The sheet-steel plinth of an EDM machine hangs from the iron bed, 5 mm clear of the floor. This arm joins the plinth's front channel to the bed.

Distances run forward from the bed's seat; heights are from the middle of the plinth.
- At the bed: a bolted plate, 120 wide, 80 high and 6.35 thick. Its two M10 hexagon heads, 18.5 mm across corners, lie 42 mm to each side and 15 mm up. They must stay accessible.
- At the front: a channel of 3 mm sheet, 80 high, open towards the bed. Its flange edges lie at 75 mm and the inside of its web at 112 mm. The inner bend radius is 3 mm.
- Load: plinth front and apron front weigh about 250 N, so 125 N on each of two arms.
- Nothing may reach below the plinth.
- Quantity: 100 a year.

The arm has to bridge 112 mm from the bed to the plinth's web and carry 125 N. I laser-cut it from 3.04 mm S235 and bend it to a channel 80 mm high, as high as the plinth, so it does not hang below it.

The flanges stop at 75 mm, where they butt against the plinth's flange edges. The web alone runs on for 37 mm as a tongue and meets the inside of the plinth's web, so both parts of the plinth's section are held. The tongue is 64 mm high. That leaves 5 mm to each flange and keeps it off the 3 mm bends.

Even if the tongue carried everything, 125 N x 37 mm / 2075 mm³ gives only 2 N/mm².

The channel is 40 mm wide. The M10 heads then clear it by about 13 mm, and a socket fits over them. The arm is welded at both ends and powder-coated afterwards.

The part in CadQuery (millimetres):

```python
"""Plinth tie: z runs forward from the bed's seat, y upward from the middle of the plinth."""

import cadquery as cq

PLATE = 3.04  # tank, reservoir and plinth, 11 gauge
QUARTER_T = 6.35
PAD = 5
PLINTH_Z = (5, 85)
PLINTH_Y = (45, 2150)
PLINTH_FLANGE = 40
BED_FRONT = (165, 695)

reach = BED_FRONT[0] - PAD - PLINTH_Y[0]

width = PLINTH_Z[1] - PLINTH_Z[0]
height = reach - PLINTH_FLANGE - QUARTER_T
r = round(PLATE)  # the inner radius is the thickness in whole mm

base = cq.Workplane("XY", origin=(0, 0, QUARTER_T))

# folded channel, open towards +x
inside = (
    base.center(PLATE / 2, 0)
    .box(PLINTH_FLANGE - PLATE, width - 2 * PLATE, height, centered=(True, True, False))
    .edges("|Z and <X")
    .fillet(r)
)
channel = (
    base.box(PLINTH_FLANGE, width, height, centered=(True, True, False))
    .edges("|Z and <X")
    .fillet(r + PLATE)
    .cut(inside)
)

# tongue, carrying the web on forward to the plinth's web
tongue = base.center(-PLINTH_FLANGE / 2, 0).box(
    PLATE, width - 2 * 8, reach - PLATE - QUARTER_T, centered=(False, True, False)
)

result = channel.union(tongue)
```
